Lower half of a battery box that is also a small indoor robot's chassis. Ten a year. Datum: middle of the lower front edge; y back, z up, mm.
1. A 63 x 70 lid meets it at z = 8.5. Its snap tabs catch in the end walls just below z = 6.4: front x = 15.5 (6.6 wide), rear x = ±15.5 (13 wide). A 2 mm countersunk screw enters from below at (-27, 4.8).
2. Four AA cells lie along y at x = ±7.5 and ±22.5, z = 9.1.
3. Contact plates, 0.5 x 12 high, centred at z = 9.1, must stay in when cells are pulled. Front, back face y = 9.4: 26 wide at x = 0, 11 wide at ±22.5, these two with a solder tag 3 wide that folds forward from the middle of the top edge. Rear, y = 65.2: 26 wide at ±15.
4. Two servos hang on 1 mm tape: x = ±7.3 to ±30, y = 35.8 to 58.5, 12 deep, lugs from x = ±23.2. Stall torque 0.147 N m; the floor pushes each wheel up with 1.1 N at x = ±44.8.
5. At y = 4.8: M3 caster nut, x = 0; switch 10.2 x 5.1, x = 24.3, its 2.5 mm knob moving 2 mm below.
6. Two 1.5 mm leads leave the front at x = -21.

Slots, snap fingers and servo seats in one piece, ten times a year, point to printed nylon powder. PA12 also bends enough for the snaps. It is printed open side up.

Walls are 1.5 mm. Two cross walls, 2.7 mm thick, hold the contacts in 0.7 mm slots. A finger 2.2 mm wide snaps 0.5 mm over each plate, so a cell cannot drag it out. The walls rise past the seam and locate the lid with 0.3 mm play a side. Saddles carry the cells.

Under the floor, ribs 23 mm apart line up each 22.7 mm servo and stop short of its lugs. A catch reaches 0.8 mm under the servo's inner end, which the overhung wheel would otherwise lever off the tape. Snapping past it strains the 1.5 mm arm by about 1.5 x 1.5 x 0.8 / 13² = 1.1 %.

A hexagon 5.8 mm across flats keeps the caster nut from turning. Beside it are a nest for the switch and a slot for the leads.

The part in build123d (millimetres):

```python
"""Battery box."""

import math
from build123d import *

AXLE_Y = 52.5
SERVO_L = 22.7
SERVO_T = 12
SERVO_BASE_X = 7.3
LUG_Z = 15.9
TAPE_T = 1
SERVO_Y = AXLE_Y - (SERVO_L - SERVO_T) / 2
SEAT_T, SEAT_H, SEAT_GAP = 1.5, 4, 0.15  # ribs under the box line each servo up before it meets its tape
CATCH_W, CATCH_BARB, CATCH_H = 12, 0.8, 2.2  # a catch under the servo's inner end takes the wheel's leverage off the tape
BOX_W, BOX_L, BOX_H, SEAM = 63, 70, 18.5, 8.5
WALL, BOX_CORNER, BOX_EDGE, LID_EDGE = 1.5, 3, 1.5, 2.5
PLAY = 0.3  # at printed faces
CELL_D, CELL_L, CELL_PITCH, CELL_Z = 14.3, 50.3, 15, 9.1  # IEC LR6 (AA)
CELL_XS = [(k - 1.5) * CELL_PITCH for k in range(4)]
SADDLE_YS, RIB_T, SADDLE_TOP = (22, 52), 1.2, 6
SPRING_FITTED = 3.9
CONTACT_T, CONTACT_H, BRIDGE_W, END_W = 0.5, 12, 26, 11
CONTACT_SLOT = 0.7
CONTACT_LIP = 0.8
PLUS_T = 0.6
HOOK_W, HOOK_SLIT, HOOK_BARB, HOOK_H, HOOK_GAP = 2.2, 0.6, 0.5, 1.6, 0.15  # a finger of the cross wall snaps over each contact
HOOK_ASIDE = 3.7  # beside an end contact's tag
BAY_FRONT = 9.4
BAY_REAR = BAY_FRONT + 2 * CONTACT_T + SPRING_FITTED + CELL_L + PLUS_T
NOSE_Y = 4.8  # middle of the empty front end, which takes caster, switch and lid screw
LATCH_X = 15.5
LATCH_W = 6.6
REAR_HOOK_W = 13
WINDOW_PLAY, WINDOW_Z, WINDOW_H = 0.9, 3.8, 2.6
LATCHES = [(LATCH_X, 0, 0, LATCH_W), *[(x, BOX_L, 180, REAR_HOOK_W) for x in (LATCH_X, -LATCH_X)]]  # x, y, turn, width
LEAD_X, LEAD_Z, LEAD_SLOT = -21, 5.6, (6, 3.6, 0.8)
LID_SCREW_X = -27
SCREW_CLEAR = 2.4
SCREW_HEAD = 4
SWITCH_X = 24.3
SWITCH_L = 10.2
SWITCH_W = 5.1
SWITCH_KNOB = 2.5
SWITCH_TRAVEL = 2
BEARING_BORE = 3
NUT_FLATS = 5.5
UP = (Align.CENTER, Align.CENTER, Align.MIN)


def box_shell(inset):
    """The closed box's outside, or with inset = WALL its room."""
    with BuildPart() as part:
        with BuildSketch(Plane.XY.offset(inset)):
            with Locations((0, BOX_L / 2)):
                RectangleRounded(BOX_W - 2 * inset, BOX_L - 2 * inset, BOX_CORNER - inset)
        extrude(amount=BOX_H - 2 * inset)
        fillet(part.edges().group_by(Axis.Z)[-1], LID_EDGE - inset)
        if inset < BOX_EDGE:
            fillet(part.edges().group_by(Axis.Z)[0], BOX_EDGE - inset)
    return part.part


BRIDGES = [(-CELL_PITCH, BAY_REAR, 180, BRIDGE_W), (0, BAY_FRONT, 0, BRIDGE_W), (CELL_PITCH, BAY_REAR, 180, BRIDGE_W)]
ENDS = [(CELL_XS[0], BAY_FRONT, 0, END_W), (CELL_XS[3], BAY_FRONT, 0, END_W)]
CONTACT_FOOT, CONTACT_TOP = CELL_Z - CONTACT_H / 2, CELL_Z + CONTACT_H / 2


def contact_hook():
    """The head of a finger in a cross wall whose face is y = 0; the contact presses it back on its way down."""
    catch, top = CONTACT_TOP + HOOK_GAP, CONTACT_TOP + HOOK_H
    with BuildPart() as hook:
        with BuildSketch(Plane.YZ):
            Polygon((-RIB_T, CONTACT_TOP), (0, CONTACT_TOP), (0, catch), (HOOK_BARB, catch), (HOOK_BARB, catch + 0.2), (0, top), (-RIB_T, top), align=None)
        extrude(amount=HOOK_W / 2, both=True)
    return hook.part


def servo_seats():
    """Under the floor: a rib before and behind each servo, which ends at its lugs, and the catch at its base."""
    face, under = SERVO_BASE_X - SEAT_GAP, -TAPE_T - SERVO_T
    tip = SERVO_BASE_X + CATCH_BARB
    with BuildPart() as seats:
        with Locations((face, SERVO_Y, 0)), GridLocations(0, SERVO_L + 2 * SEAT_GAP + SEAT_T, 1, 2):
            Box(LUG_Z, SEAT_T, SEAT_H, align=(Align.MIN, Align.CENTER, Align.MAX))
        chamfer(seats.edges().group_by(Axis.Z)[0], 0.5)
        with BuildSketch(Plane.XZ.offset(-SERVO_Y)):
            Polygon((face, 0), (face - SEAT_T, 0), (face - SEAT_T, under - CATCH_H), (face, under - CATCH_H), (tip, under - 0.4), (tip, under), (face, under), align=None)
        extrude(amount=CATCH_W / 2, both=True)
        mirror(about=Plane.YZ)
    return seats.part


hook, seats = contact_hook(), servo_seats()
hook_places = [Location((x, y, 0), turn) for x, y, turn, _ in BRIDGES] + [Pos(x - math.copysign(HOOK_ASIDE, x), y, 0) for x, y, *_ in ENDS]
with BuildPart() as box:
    add(box_shell(0))
    add(box_shell(WALL), mode=Mode.SUBTRACT)
    split(bisect_by=Plane.XY.offset(SEAM), keep=Keep.BOTTOM)
    # Two cross walls carry the contacts and locate the lid
    thick = RIB_T + CONTACT_SLOT + CONTACT_LIP
    for y in (BAY_FRONT - RIB_T + thick, BAY_REAR + RIB_T):
        with BuildSketch(Plane.XZ.offset(-y)) as wall:
            with Locations((0, WALL)):
                Rectangle(BOX_W - 2 * WALL - 2 * PLAY, CONTACT_TOP - WALL, align=(Align.CENTER, Align.MIN))
            chamfer(wall.vertices().group_by(Axis.Y)[-1], 0.8)
            with Locations((0, WALL)):
                Rectangle(BOX_W - 2 * WALL, SEAM - WALL, align=(Align.CENTER, Align.MIN))
        extrude(amount=thick)
    for x, y, turn, width in BRIDGES + ENDS:
        with Locations(Location((x, y, CONTACT_FOOT), turn)):
            Box(width + 2 * PLAY, CONTACT_SLOT, BOX_H, align=(Align.CENTER, Align.MIN, Align.MIN), mode=Mode.SUBTRACT)
            Box(width - 3, thick, BOX_H, align=(Align.CENTER, Align.MIN, Align.MIN), mode=Mode.SUBTRACT)
    with Locations(*hook_places):
        with Locations((0, 0, CONTACT_FOOT)), GridLocations(HOOK_W + HOOK_SLIT, 0, 2, 1):
            Box(HOOK_SLIT, RIB_T, BOX_H, align=(Align.CENTER, Align.MAX, Align.MIN), mode=Mode.SUBTRACT)
        add(hook)
    add(seats)
    # Saddles under the cells
    for y in SADDLE_YS:
        with BuildSketch(Plane.XZ.offset(-y)):
            with Locations((0, WALL)):
                Rectangle(BOX_W - 2 * WALL, SADDLE_TOP - WALL, align=(Align.CENTER, Align.MIN))
            with Locations(*[(x, CELL_Z + PLAY) for x in CELL_XS]):
                Circle(CELL_D / 2 + PLAY, mode=Mode.SUBTRACT)
        extrude(amount=RIB_T / 2, both=True)
    # Nest for the switch and trap for the caster's nut
    with BuildSketch(Plane.XY.offset(WALL)):
        for x0, x1 in ((SWITCH_X - SWITCH_L / 2 - 1, BOX_W / 2 - WALL), (-4.5, 4.5)):
            with Locations((x0, WALL)):
                Rectangle(x1 - x0, BAY_FRONT - RIB_T - WALL, align=Align.MIN)
        with Locations((SWITCH_X, NOSE_Y)):
            Rectangle(SWITCH_L + PLAY, SWITCH_W + PLAY, mode=Mode.SUBTRACT)
        with Locations((0, NOSE_Y)):
            RegularPolygon(NUT_FLATS / 2 + PLAY / 2, 6, major_radius=False, mode=Mode.SUBTRACT)
    extrude(amount=2)
    with BuildSketch():
        with Locations((SWITCH_X, NOSE_Y)):
            Rectangle(SWITCH_KNOB + SWITCH_TRAVEL + 1, SWITCH_KNOB + 1)
        with Locations((0, NOSE_Y)):
            Circle(BEARING_BORE / 2 + PLAY / 2)
    extrude(amount=WALL, mode=Mode.SUBTRACT)
    with Locations(Location((LID_SCREW_X, NOSE_Y, 0), (180, 0, 0))):
        CounterSinkHole(SCREW_CLEAR / 2, SCREW_HEAD / 2, WALL, 90)
    # Windows for the lid's tabs, and the way out for the leads
    for x, y, _, width in LATCHES:
        with Locations((x, y, WINDOW_Z)):
            Box(width + WINDOW_PLAY, 2 * WALL, WINDOW_H, align=UP, mode=Mode.SUBTRACT)
    with BuildSketch(Plane.XZ):
        with Locations((LEAD_X, LEAD_Z)):
            RectangleRounded(*LEAD_SLOT)
    extrude(amount=-WALL, mode=Mode.SUBTRACT)

result = box.part
```
